- First gear of a servo, fixed to the motor's shaft.
- Heights are from the motor's front face. The shaft is knurled, 1.5 mm nominal, and ends at 3.1 mm. A fixed boss round it reaches 1.0 mm.
- It drives a brass wheel: 42 teeth, module 0.3, 20 degrees, profile shift -0.4, axis 7.65 mm away, teeth from 2.0 to 3.0 mm.
- It turns inside a fixed bore 4.4 mm across that ends at 4.2 mm.
- Up to 13,000 rpm in both directions; 6.4 mN m at stall.
- Light grease, no water.
- 30,000 a year.

The centre distance fixes 51 teeth in all, so the pinion has 9, shifted +0.4 to thicken their roots. The tips are 3.5 mm across and clear the surrounding bore by 0.45 mm.

At stall a tooth carries 6.4 / 1.35 = 4.7 N. That is light enough for free-cutting brass, turned, drilled and hobbed, with no hardening.

The bore is 1.45 mm and grips the knurled 1.5 mm shaft. About 0.37 mm of metal remains under the tooth roots. The pinion is 1.7 mm long although the wheel's face is only 1.0 mm. The extra length adds grip on the shaft. Set flush with the shaft's end, it stays 0.4 mm clear of the motor's boss.

CAD program (CadQuery, mm):

```python
"""Motor pinion. z = 0 on its lower end, 1.4 mm above the motor's front face."""

import math
import cadquery as cq

MOTOR_PINION = dict(module=0.3, teeth=9, shift=0.4, tip_d=3.5)
PRESSURE_ANGLE, BACKLASH = 20, 0.02
MOTOR_PINION_BORE = 1.45
MOTOR_PINION_L = 1.7


def polar(radius, angle):
    return radius * math.cos(angle), radius * math.sin(angle)


def toothed(module, teeth, shift, tip_d):
    """The outline of an involute gear, one tooth centred on +x."""
    alpha = math.radians(PRESSURE_ANGLE)
    pitch_r = module * teeth / 2
    base_r, tip_r = pitch_r * math.cos(alpha), tip_d / 2
    root_r = pitch_r + module * (shift - 1.25)
    thickness = module * (math.pi / 2 + 2 * shift * math.tan(alpha)) - BACKLASH

    def half_angle(radius):
        roll = math.acos(min(base_r / radius, 1))
        return thickness / (2 * pitch_r) + math.tan(alpha) - alpha - math.tan(roll) + roll

    foot_r = max(base_r, root_r)
    radii = [foot_r + (tip_r - foot_r) * (k / 4) ** 1.5 for k in range(5)]
    step = 2 * math.pi / teeth
    foot = half_angle(foot_r)
    outline = cq.Workplane("XY").moveTo(*polar(root_r, -foot))
    for k in range(teeth):
        mid = k * step
        if root_r < foot_r:
            outline = outline.lineTo(*polar(foot_r, mid - foot))
        outline = (
            outline
            .spline([polar(r, mid - half_angle(r)) for r in radii[1:]], includeCurrent=True)
            .threePointArc(polar(tip_r, mid), polar(tip_r, mid + half_angle(tip_r)))
            .spline([polar(r, mid + half_angle(r)) for r in radii[-2::-1]], includeCurrent=True)
        )
        if root_r < foot_r:
            outline = outline.lineTo(*polar(root_r, mid + foot))
        outline = outline.threePointArc(
            polar(root_r, mid + step / 2), polar(root_r, mid + step - foot)
        )
    return outline.close()


result = (
    toothed(**MOTOR_PINION)
    .extrude(MOTOR_PINION_L)
    .faces(">Z")
    .workplane(origin=(0, 0, 0))
    .hole(MOTOR_PINION_BORE)
)
```
